- Service door in the lower side wall of a production machine, used indoors. 360 a year.
- Heights are from the floor, depths from the wall's face, widths from the door's left seam.
- Space: 670 mm from seam to seam; the neighbours' edges lie 2 mm beyond. Sill at 122 mm, rail lip at 808 mm.
- It turns with an upright 7.938 mm rod, 658 mm across and 10 mm deep, and must open to at least 95°. The rod is welded to the door and carries it.
- Flush handle: body 24 x 112 mm, centred 50 mm across, 452 mm up.
- Key lock: 19 mm barrel, 50 mm across, 224 mm up. Its cam catches in the frame behind.
- A magnetic strip on the frame, 775 to 795 mm up with its face 42 mm deep, keeps the door shut.
- The left neighbour has no lock. Its hook, 45 mm deep and 60 mm high, reaches 14 mm past the seam at mid-height. This door, when shut, must hold it.

One key has to secure two doors, so the edge beside the handle matters most.

I fold the door from 1.52 mm DC01 sheet: laser-cut, bent on four sides and, once the rod is welded in, powder coated. The flanges stiffen the thin face, and 360 a year need no press tool.

- **Face:** 666 x 681 mm. That leaves 4 mm to each neighbour, 2 mm over the sill and 3 mm under the rail.
- **Left flange:** 42 mm deep. Its edge meets the magnetic strip, and stands 3 mm in front of the neighbour's hook, which therefore cannot come out.
- **Other flanges:** 20 mm deep, enough to hold the rod 10 mm behind the face.
- **Hinge edge:** the bend's outer radius is 2.3 mm, so the corner sweeps (10 - 2.3) x √2 + 2.3 = 13.2 mm round the rod. The neighbour is 14 mm away.
- **Corners:** notched 3.5 mm, so that the bends do not run into each other.

The lock's round hole is directly below the handle's slot.

The holes for the rod, the lock and the handle are 8.2, 19.3 and 24.3 x 112.3 mm. At 7.938, 19 and 24 x 112 mm, the very sizes of what goes through them, they would leave no play, and the coating narrows the last two by some 0.15 mm more. So the rod has 0.26 mm of play when it is welded in, and the lock and the handle keep some 0.15 mm in the coated door.

The model, in CadQuery:

```python
"""Locking cabin door, seen from outside: x to the right, y up, z out of the wall.

The origin is the middle of its face, 335 mm from the left seam and 464.5 mm above the floor.
"""

import cadquery as cq

T16 = 1.52
SETBACK = 45  # from the skin to the frame
DOOR_T, DOOR_R, DOOR_DEPTH, DOOR_GAP, PIVOT = T16, 0.8, 20, 4, 10
LOWER_DOOR = (124, 805)
ROD_HOLE_D = 8.2  # the rod is 7.938
MAGNET_T = 3
GRILLE_Z = 452
HANDLE_CUT = (24.3, 112.3)  # 0.3 over the handle's body, as the coating takes half of that
HANDLE_INSET = 48
LOCK_HOLE_D, LOCK_Z = 19.3, 224  # likewise 0.3 over the lock's barrel

width, hand = 670, -1


def folded(plane, half, left, right, length):
    """A sheet with both sides folded down, run to both sides of a plane."""
    t, inner, outer = DOOR_T, DOOR_R, DOOR_R + DOOR_T
    return (
        cq.Workplane(plane)
        .moveTo(half, -right)
        .lineTo(half, -outer)
        .tangentArcPoint((half - outer, 0), relative=False)
        .lineTo(-half + outer, 0)
        .tangentArcPoint((-half, -outer), relative=False)
        .lineTo(-half, -left)
        .lineTo(-half + t, -left)
        .lineTo(-half + t, -t - inner)
        .tangentArcPoint((-half + t + inner, -t), relative=False)
        .lineTo(half - t - inner, -t)
        .tangentArcPoint((half - t, -t - inner), relative=False)
        .lineTo(half - t, -right)
        .close()
        .extrude(length / 2, both=True)
    )


# A door folded on four sides. The flange beside the handle is deeper, and shuts against the magnet strip.
t, w, h = DOOR_T, (width - DOOR_GAP) / 2, (LOWER_DOOR[1] - LOWER_DOOR[0]) / 2
left, right = (DOOR_DEPTH, SETBACK - MAGNET_T)[::hand]
handle_x = hand * (w - HANDLE_INSET)
middle = sum(LOWER_DOOR) / 2

door = folded("XZ", w, left, right, 2 * h - 4 * t - 1).union(
    folded("YZ", h, DOOR_DEPTH, DOOR_DEPTH, 2 * w - 4 * t - 1)
)

handle = cq.Workplane("XY").center(handle_x, GRILLE_Z - middle).rect(*HANDLE_CUT).extrude(-t)
lock = cq.Workplane("XY").center(handle_x, LOCK_Z - middle).circle(LOCK_HOLE_D / 2).extrude(-t)

# for the pivot rod
rod = (
    cq.Workplane("XZ", origin=(-hand * (w - PIVOT), h, -PIVOT))
    .circle(ROD_HOLE_D / 2)
    .extrude(2 * h)
)

result = door.cut(handle).cut(lock).cut(rod)
```
